Inside a robot's forearm, a toothed belt turns a small flat strain wave gear. Design the shaft between the belt's pulley and the gear's wave generator.

Measure from the gear's rear face, positive toward the pulley:
- the wave generator has an 8 mm bore from −2.5 to −7, made to suit the shaft's drive feature, and an end wall with a 3.4 mm hole beyond −7;
- two ball bearings of 10 mm bore and a spacer fill −1 to 11; their inner rings are 12.9 mm outside;
- the pulley has an 8 mm bore from 11 to 20.5, with a keyway for a 2 mm key;
- a washer for an M3 screw, 12 mm across and 1.5 mm thick, lies on the pulley's outer end.

The shaft passes 0.19 N m at most, reversing, at up to 3,000 rpm. Parts on it must not work loose, and nothing may clamp across the balls. The yearly need is 200.

Only 4.5 mm of bore is left for the wave generator, too short for a useful key. The stub therefore has a flat, 0.5 mm deep. Its edge lies 1.9 mm from the middle, so 0.19 N m presses there with about 100 N, which C45 takes easily. The pulley's end has room for a key 6 mm long.

The shaft is turned, 27 mm long overall. A 12 mm collar sits between the stub and the 10 mm bearing seat. It bears on the inner ring only, and everything on the pulley's side is clamped against it by an M3 end screw and the washer, without which the screw's 5.5 mm head would pass into the pulley's bore and bear on the shaft. The seat stops 0.5 mm inside the last ring and the shaft 0.5 mm inside the pulley, so the screw always clamps the parts and not the shaft.

A second M3 thread in the stub draws the wave generator against the shaft's end. Both threads are 7 mm deep.

The part in CadQuery (millimetres):

```python
"""Pitch shaft."""

import math
import cadquery as cq

PLAY = 0.03
LEAD_IN = 0.5
PITCH = 0.5
KEYWAY, SHORT_KEY_L = (2, 1.2), 6
END_SCREW = (3, 8)
HUB_D, SHAFT_IN = 8, 7
WAVE_TOP = -2.5
FLAT = 0.5  # the wave generator is too short for a key, and has a D-bore
PULLEY_BORE = 8
PULLEY_LENGTH = 9.5
BEARING_BORE, BEARING_LIP = 10, 1
SHAFT_TIGHT = 0.008
SEAT_SHORT = 0.5
BOSS = 10


def tan(degrees):
    return math.tan(math.radians(degrees))


def end_hole():
    """A blind tapped hole down from the origin, with its drill's point."""
    m, depth = END_SCREW[0], END_SCREW[1] - 1
    core, drilled = m - PITCH, depth + 3 * PITCH
    return (
        cq.Workplane("XZ")
        .polyline([
            (0, 0.6), (m / 2, 0.6), (m / 2, -depth), (core / 2, -depth),
            (core / 2, -drilled), (0, -drilled - core / 2 / tan(70)),
        ])
        .close()
        .revolve(360, (0, 0, 0), (0, 1, 0))
    )


# The outer faces of the input shaft's two bearings.
first, last = -BEARING_LIP, BOSS + BEARING_LIP
inner, outer = -SHAFT_IN, last + PULLEY_LENGTH - 0.5
collar_z, seat_end = WAVE_TOP + 0.3, last - SEAT_SHORT
collar, seat = max(HUB_D, BEARING_BORE) + 2, BEARING_BORE + SHAFT_TIGHT

# the wave generator's stub, a collar, the bearings' seat, and the pulley's
shaft = (
    cq.Workplane("XY", origin=(0, 0, inner))
    .circle((HUB_D - PLAY) / 2).extrude(collar_z - inner)
    .faces("<Z").edges().chamfer(LEAD_IN)
    .faces(">Z").workplane()
    .circle(collar / 2).extrude(first - collar_z)
    .faces(">Z").workplane()
    .circle(seat / 2).extrude(seat_end - first)
    .faces(">Z").edges().chamfer(0.3)
    .faces(">Z").workplane()
    .circle((PULLEY_BORE - PLAY) / 2).extrude(outer - seat_end)
    .faces(">Z").edges().chamfer(0.3)
)

# The key stops 1 short of the end.
keyway = (
    cq.Workplane("YZ", origin=(PULLEY_BORE / 2 - KEYWAY[1], 0, outer - SHORT_KEY_L / 2 - 1))
    .slot2D(SHORT_KEY_L, KEYWAY[0], 90)
    .extrude(PULLEY_BORE / 2)
)

flat = cq.Workplane("XY").box(
    HUB_D, 2 * HUB_D, WAVE_TOP + 0.1 - (inner - 1), centered=(False, True, False)
).translate((HUB_D / 2 - FLAT, 0, inner - 1))

result = (
    shaft
    .cut(keyway)
    .cut(flat)
    .cut(end_hole().rotate((0, 0, 0), (1, 0, 0), 180).translate((0, 0, inner)))
    .cut(end_hole().translate((0, 0, outer)))
)
```
